The deck carries a coffee reservoir over one end of a hot-water tank. Coordinates are from the reservoir's axis, heights from the tank's rim. The tank's outer faces are at x = -168 and y = ±175. A gasket squeezed to 1.6 mm lies on the rim. M4 tapped holes are at (-154.5, -125.5), (-154.5, 43.5), (-144.5, 162.5), (39, 162.5), (154.5, 125.5), (154.5, -43.5), (119.5, -162.5) and (-39, -162.5). The reservoir, 282 mm across, is welded in with its rim at 12.8 mm. Its outlet must also meet a hole in the tank's wall, so allow 0.7 mm of play. A 308 mm ring stands round it.

At x = 169.9 is the inner face of a hood over live parts, and at x = 173 the edge of the panel inside. The hood's end flanges come no nearer than y = ±174.6. Spills must stay out. An empty reservoir pushes up with about 110 N. We need 3,000 a year.

Spills, steam and a weld to the reservoir call for stainless 304, here 1.21 mm sheet, laser cut and folded.

Three edges turn down 11.5 mm. They stand 0.8 mm clear of the tank and reach 8.7 mm below its rim, so drips run off outside the gasket. They also stiffen the sheet against the floating reservoir.

The fourth edge turns up 14 mm, between the hood's wall and the panel, and holds back spilt coffee. It stops at y = ±173, short of the hood's flanges.

The reservoir's hole is 282.3 mm, and the rim is expanded into it before welding. The eight screw holes are 5.5 mm, which gives an M4 screw 0.75 mm of play all round. The corners are left open, so each edge folds freely.

The part in CadQuery (millimetres):

```python
"""Deck. Origin on the reservoir's axis, in the sheet's top face, 2.81 mm above the tank's rim."""

import cadquery as cq

T = 1.21
DECK_HOLE = 5.5
TANK_W = 864
TANK_D = 350
URN_X = 264
DECK_Y = TANK_D / 2 + 2
DECK_LIP = 11.5
PANEL_X, UPSTAND_H = 91, 14  # each deck turns up inside the hood and keeps spills out
DECK_OUT, DECK_IN = TANK_W / 2 + 2 - URN_X, URN_X - PANEL_X - 0.8
DECK_HOLES = [(-154.5, -125.5), (-154.5, 43.5), (-144.5, 162.5), (39, 162.5), (154.5, 125.5), (154.5, -43.5), (119.5, -162.5), (-39, -162.5)]
URN_R = 141

# sheet with its front and back lips turned down
lips = (
    cq.Workplane("YZ", origin=(2 * T - DECK_OUT, 0, 0))
    .moveTo(-DECK_Y, -DECK_LIP)
    .lineTo(-DECK_Y, -2 * T)
    .tangentArcPoint((2 * T, 2 * T))
    .lineTo(DECK_Y - 2 * T, 0)
    .tangentArcPoint((2 * T, -2 * T))
    .lineTo(DECK_Y, -DECK_LIP)
    .lineTo(DECK_Y - T, -DECK_LIP)
    .lineTo(DECK_Y - T, -2 * T)
    .tangentArcPoint((-T, T))
    .lineTo(2 * T - DECK_Y, -T)
    .tangentArcPoint((-T, -T))
    .lineTo(T - DECK_Y, -DECK_LIP)
    .close()
    .extrude(DECK_OUT + DECK_IN - 4 * T)
)

# sheet with its outer lip turned down and its upstand turned up
upstand = (
    cq.Workplane("XZ")
    .moveTo(-DECK_OUT, -DECK_LIP)
    .lineTo(-DECK_OUT, -2 * T)
    .tangentArcPoint((2 * T, 2 * T))
    .lineTo(DECK_IN - 2 * T, 0)
    .tangentArcPoint((T, T))
    .lineTo(DECK_IN - T, UPSTAND_H)
    .lineTo(DECK_IN, UPSTAND_H)
    .lineTo(DECK_IN, T)
    .tangentArcPoint((-2 * T, -2 * T))
    .lineTo(2 * T - DECK_OUT, -T)
    .tangentArcPoint((-T, -T))
    .lineTo(T - DECK_OUT, -DECK_LIP)
    .close()
    .extrude(DECK_Y - 2 * T, both=True)
)

# the upstand ends short of the hood's flanges
notches = (
    cq.Workplane("XY", origin=(DECK_IN - T, 0, -T))
    .pushPoints([(0, side * (DECK_Y - 2)) for side in (-1, 1)])
    .rect(2 * T, 4)
    .extrude(UPSTAND_H + T)
)

holes = (
    cq.Workplane("XY")
    .circle((2 * URN_R + 0.3) / 2)  # the reservoir's rim is expanded into it before welding
    .pushPoints(DECK_HOLES)
    .circle(DECK_HOLE / 2)
    .extrude(-T)
)

result = lips.union(upstand).cut(notches).cut(holes)
```
